Design the rear half of a toy robot's head. It closes the front half and carries the head on the body's plate. Datum: the joint between the halves, and the axis of the one screw that holds the head.

The plate is 2 mm thick. Its face lies 6.5 mm behind the joint at the screw and 5.3 mm behind it 17.5 mm higher up, where it has a 3.1 mm hole. Two screw heads, 4.2 mm across, stand 0.9 mm out of its face, 7 mm to each side and 19.5 mm above the screw. A 2.2 x 16 mm screw comes from behind through plate and rear half into the front half. The front half also has a 2.4 mm post, 17.5 mm above the screw, that stands 3.2 mm past the joint. It rises free from the inside of the front wall, 15 mm in front of the joint, where it is 2.8 mm thick.

The front half's edge, without its ears and crest, has half widths of 6 at -6, 13.2 at 3.5, 14.2 at 15, 15.7 at 15.5, 11.2 at 25.5 and 3.5 at 30. Its wall is 1.7 mm thick. The ears are hollow from the joint, out to 16.3 mm from the middle and from 1 to 17 mm above the screw. The head must not turn when a child twists it. 60,000 a year.

One screw holds everything, so the piece has to stop rotation by itself. At the upper point a 2.6 mm hole takes the front half's post, and in line behind it a 3 mm peg enters the plate's hole. With the screw 17.5 mm away, the rear half cannot turn, but the post alone would not hold the front half. Two fingers that press with 10 N on its sides, 31 mm apart, twist it with 0.31 N m. Even if the screw's friction takes a third of that, 12 N would bend the post on a 17 mm lever to 93 MPa, twice what ABS bears. So the joint face has a lug on each side, 2 mm thick and 5 mm high, that reaches 2 mm into the front half and lies 0.1 mm inside its wall, 18 to 23 mm above the screw. The wall's slope leaves the lug a lever of 13 mm about the screw, so the same twist presses on it with 16 N. Even at its tip, these bend it to only 10 MPa.

The shell follows the front half's edge and bulges back by at most 4.6 mm, which stays clear of the plate. By itself it would pass the two screw heads by less than 0.1 mm, which moulding can use up, so a recess 6 mm across gives each of them 0.5 mm of room. It would also leave a slot 2 to 3 mm wide and 14 mm high open into each ear; a flap 1.6 mm thick on each side, 1 mm inside the ear's outline, closes it. Only two pillars touch the plate, 5.6 mm across round the screw and 5.5 mm at the peg. Their ends are cut to the plate's slope, so the head sits firmly when the screw is tight.

Moulded ABS matches the front half in colour and finish. A pocket 1.4 mm deep in the joint face thins the middle, which reduces sink marks on the back. That faces the plate, so only its sides show. The pocket's sides slope at 25 degrees and so release easily.

The model, in CadQuery:

```python
"""Head back. Y points to the back and Z up; the joint lies at y = -2 and the screw's axis at x = 0, z = 221.5."""

import math
import cadquery as cq

DRAFT = 1  # degrees on walls
CORE_DRAFT = 0.6
PLAY = 0.1  # between pieces that only locate each other
SMALL = 2.2  # screws for plastics
CLEAR = {SMALL: 2.5}
BOSS = {SMALL: 4.6}
BELLY = [(60, 0), (99, 0, 100), (135, 5, 100), (215, 5, 100), (244, 3, 100), (295, -9)]  # z, y of the plate's front
PLATE = 2
PEG = 3
HEAD_SCREW = (0, 221.5)
HEAD_PEG = (0, 239)
FRONT_STRUT_SCREW, STRUT_HEAD_Y = (7, 241), 2.2  # the left screw head on the plate: its axis, and the y that it reaches
HEAD_SPLIT = -2
HELMET = [(232.5, 15.6, -19), (237, 15.7, -19), (242, 14.5, -16.7), (247, 11.2, -12.3), (250, 6.8, -7.5), (251.4, 3.5, -4.5)]
FACE = [(215.4, 6, -10.3), (219, 10.8, -11.9), (225, 13.2, -13.9), (231, 14, -16), (238, 14.2, -16.8)]
EAR = [(10.5, 221, 1), (15.6, 220.5, 2), (18.2, 225.5, 3), (18.2, 237, 2), (16, 240, 1), (12, 238, 1)]


def both(half):
    """A whole outline from its half at positive u."""
    return [*half, *[(-p[0], *p[1:]) for p in half[::-1] if p[0]]]


def sided(points, side):
    return [(side * p[0], *p[1:]) for p in points]


def rect(u0, u1, v0, v1, radius=0):
    return [(u0, v0, radius), (u1, v0, radius), (u1, v1, radius), (u0, v1, radius)]


def corners(points):
    """Each corner of an outline with its radius and the directions to the corners before and after it."""
    flat = [cq.Vector(p[0], p[1]) for p in points]
    for k, p in enumerate(points):
        yield flat[k], p[2] if len(p) > 2 else 0, (flat[k - 1] - flat[k]).normalized(), (flat[(k + 1) % len(flat)] - flat[k]).normalized()


def inset(points, by):
    """An outline moved inward; its radii follow."""
    hand = math.copysign(1, sum(a[0] * b[1] - a[1] * b[0] for a, b in zip(points, [*points[1:], points[0]])))
    moved = []
    for corner, radius, back, on in corners(points):
        first, second = cq.Vector(back.y, -back.x) * hand, cq.Vector(-on.y, on.x) * hand
        new = corner + (first + second) * (by / (1 + first.dot(second)))
        moved.append((new.x, new.y, radius and max(radius - math.copysign(1, on.cross(back).z * hand) * by, 0.25)))
    return moved


def outline(workplane, points):
    """A closed wire on a workplane through corners (u, v) or (u, v, radius)."""
    runs = []
    for corner, radius, back, on in corners(points):
        run = [corner]
        if radius:
            half = math.acos(max(back.dot(on), -1)) / 2
            reach = radius / math.tan(half)
            run = [corner + back * reach, corner + (back + on).normalized() * (radius / math.sin(half) - radius), corner + on * reach]
        runs.append([(p.x, p.y) for p in run])
    sketch = workplane.moveTo(*runs[0][0])
    for k, run in enumerate(runs):
        if k:
            sketch = sketch.lineTo(*run[0])
        if len(run) > 1:
            sketch = sketch.threePointArc(run[1], run[2])
    return sketch.close()


def prism(points, start, end, draft=DRAFT):
    """An outline (x, z) drawn out along y from start to end, narrowing by its draft."""
    levels = [(start, points), (end, inset(points, abs(end - start) * math.tan(math.radians(draft))))]
    wires = [outline(cq.Workplane("XZ", origin=(0, y, 0)), corner_points).val() for y, corner_points in levels]
    return cq.Workplane(obj=cq.Solid.makeLoft(wires, True))


def rod(at, d, start, end, draft=0):
    """A round along y, of diameter d at start, narrowing by its draft toward end."""
    base, direction, length = cq.Vector(at[0], start, at[1]), cq.Vector(0, end - start, 0), abs(end - start)
    if draft:
        solid = cq.Solid.makeCone(d / 2, d / 2 - length * math.tan(math.radians(draft)), length, base, direction)
    else:
        solid = cq.Solid.makeCylinder(d / 2, length, base, direction)
    return cq.Workplane(obj=solid)


def along(table, x):
    """Reads a table of (x, value) between its rows."""
    k = min(max(sum(row[0] <= x for row in table), 1), len(table) - 1)
    return table[k - 1][1] + (table[k][1] - table[k - 1][1]) * (x - table[k - 1][0]) / (table[k][0] - table[k - 1][0])


def even(rows, start, end, count):
    """Rows at steps that close up toward both ends, on curves that pass through the given ones and never overshoot them."""
    rates = [[(v - u) / (b[0] - a[0]) for u, v in zip(a, b)] for a, b in zip(rows, rows[1:])]
    slopes = [rates[0], *([2 * p * q / (p + q) if p * q > 0 else 0 for p, q in zip(a, b)] for a, b in zip(rates, rates[1:])), rates[-1]]
    for step in range(count):
        share = step / (count - 1)
        z = start + (end - start) * (share + (1 - math.cos(math.pi * share)) / 2) / 2
        k = min(max(sum(row[0] <= z for row in rows), 1), len(rows) - 1) - 1
        h = rows[k + 1][0] - rows[k][0]
        t = (z - rows[k][0]) / h
        yield [(1 + 2 * t) * (1 - t) ** 2 * a + t * (1 - t) ** 2 * h * p + t * t * (3 - 2 * t) * b + t * t * (t - 1) * h * q for a, b, p, q in zip(rows[k], rows[k + 1], slopes[k], slopes[k + 1])]


def flowing(rows, section, start, end, count):
    """A smooth body along z. For each row, section gives a chain of (x, y), which is rounded off and closed by a straight foot."""
    wires = []
    for row in even(rows, start, end, count):
        chain = [cq.Vector(x, y, row[0]) for x, y in section(*row)]
        knots = [chain[0], *[(a + b) * 0.5 for a, b in zip(chain[1:-2], chain[2:-1])], chain[-1]]
        curves = [cq.Edge.makeBezier([a, corner, b]) for a, corner, b in zip(knots, chain[1:], knots[1:])]
        wires.append(cq.Wire.assembleEdges([*curves, cq.Edge.makeLine(chain[-1], chain[0])]))
    return cq.Workplane(obj=cq.Solid.makeLoft(wires))


def behind():
    """All that lies behind the belly plate's front."""
    line = [(y, z, *radius) for z, y, *radius in BELLY]
    return outline(cq.Workplane("YZ"), [*line, (70, BELLY[-1][0]), (70, BELLY[0][0])]).extrude(95, both=True)


def skull(rows, wall=0, back=None):
    """Helmet or face from the parting forward; with back, the shallow rear of it."""
    def section(z, width, front):
        depth, width, foot = (HEAD_SPLIT - front if back is None else -back * width / 15), width - wall, HEAD_SPLIT + math.copysign(0.6 + wall, 1 if back is None else -1)
        depth -= wall * math.copysign(1, depth)
        half = [(width, foot), (0.97 * width, HEAD_SPLIT - 0.5 * depth), (0.42 * width, HEAD_SPLIT - depth)]
        return [*half, *sided(half[::-1], -1)]

    return flowing(rows, section, rows[0][0] + wall, rows[-1][0] - 1.7 * wall * (rows is HELMET), 9)


seat = along(BELLY, HEAD_SCREW[1])
head = skull(FACE, back=4.6).union(skull(HELMET, back=4.4).intersect(prism(rect(-20, 20, 236.5, 260), -4, 10)))
for side in (1, -1):  # flaps that close the ears
    head = head.union(prism(sided(inset(EAR, 1), side), HEAD_SPLIT - 0.5, HEAD_SPLIT + 1.6))
head = (
    head.intersect(cq.Workplane().box(50, 17, 50, centered=(True, False, False)).translate((0, HEAD_SPLIT, 210)))
    .cut(prism(both([(4, 217.5, 1), (9, 220, 3), (12, 228, 9), (12.5, 241, 6), (6, 248, 4)]), HEAD_SPLIT - 1, HEAD_SPLIT + 1.4, 25))
    .union(rod(HEAD_SCREW, BOSS[SMALL] + 1, HEAD_SPLIT, seat + 1, CORE_DRAFT))
    .union(rod(HEAD_PEG, 5.5, 0, 6, CORE_DRAFT))
)
for side in (1, -1):  # lugs inside the front half's wall, which keep it from turning
    lug = prism(sided([(11, 239.5), (17, 239.5), (17, 244.5), (8.8, 244.5)], side), HEAD_SPLIT + 1.5, HEAD_SPLIT - 2, CORE_DRAFT)
    head = head.union(skull(HELMET, 1.7 + PLAY).intersect(lug))
head = head.cut(behind())
for at in both([FRONT_STRUT_SCREW]):  # room for the screw heads on the plate
    head = head.cut(rod(at, 6, STRUT_HEAD_Y - 0.5, 6, -CORE_DRAFT))
head = (
    head.union(rod(HEAD_PEG, PEG, 2, along(BELLY, HEAD_PEG[1]) + PLATE))
    .cut(rod(HEAD_SCREW, CLEAR[SMALL], -3, 10, -CORE_DRAFT))
    .cut(rod(HEAD_PEG, 2.6, -3, 1.5))
)

result = head
```
